We need the hinge rod that carries two opposite swing arms of a toy car. Measure from the car's centre plane, along the rod. The chassis walls are 1.5 mm sheet with outer faces at ±51 mm and 4.15 mm holes. Each arm has a 4.15 mm bore and fills 30.9 to 49.1 mm on its side. A loose tube of 4.2 mm bore keeps the arms apart. The arms swing 20 degrees.

Wheels overhang outside the walls, so each newton on them bends the rod by about 40 N mm between the arms. A hard landing puts 100 N on a wheel, and the rod must stay straight. It goes in from one side, after all of these, and must come out again for service without special tools. Patio damp is likely. We use 60,000 a year.

The bores set a 4 mm rod, which leaves 0.15 mm to turn and slide in. Its section modulus is π × 4³ / 32 = 6.28 mm³, so 100 N on a wheel gives 4,000 / 6.28 = 640 MPa. Mild steel yields at 235 MPa. I use C45, hardened and tempered to 42 HRC, which yields at roughly 1,150 MPa.

The rod is plain so that it can be pushed through from either side. It is cut from bright wire to 108 mm, which leaves 3 mm outside each wall. A 1 mm cross hole at ±51.8 mm takes a bought 0.8 mm R-clip, which pulls out by hand. The holes lie outside the walls, away from the high bending. Both ends have a 0.4 mm chamfer to find the five bores in turn.

Drilling comes before hardening. Zinc plating keeps off rust, and the rod is baked afterwards because hard steel can turn brittle in the bath.

The model, in build123d:

```python
"""Pivot rod."""

from math import radians, tan
from build123d import *

TRAY_Y = 51
ROD_D = 4
ROD_L = 108
CLIP_Y = TRAY_Y + 0.8
CUT = Mode.SUBTRACT
ALONG_X = Plane.YZ


def peg(places, d, z0, z1, draft=0.0, mode=Mode.ADD, plane=Plane.XY):
    """Round features of diameter d at z0, narrowing toward z1."""
    high, way = abs(z1 - z0), (0, 0, 1 if z1 > z0 else -1)
    seats = [Plane(origin=(*at, z0), z_dir=way) for at in (places if isinstance(places, list) else [places])]
    tip = d / 2 - high * tan(radians(draft))
    add([plane * (Solid.make_cone(d / 2, tip, high, s) if draft else Solid.make_cylinder(d / 2, high, s)) for s in seats], mode=mode)


def hole(places, d, mouth, floor, draft=0.0, plane=Plane.XY):
    peg(places, d, mouth, floor, draft, CUT, plane)


with BuildPart() as rod:
    Cylinder(ROD_D / 2, ROD_L)
    chamfer(rod.edges().filter_by(GeomType.CIRCLE), 0.4)
    hole([(0, side * CLIP_Y) for side in (-1, 1)], 1, -ROD_D, ROD_D, plane=ALONG_X)

result = rod.part
```
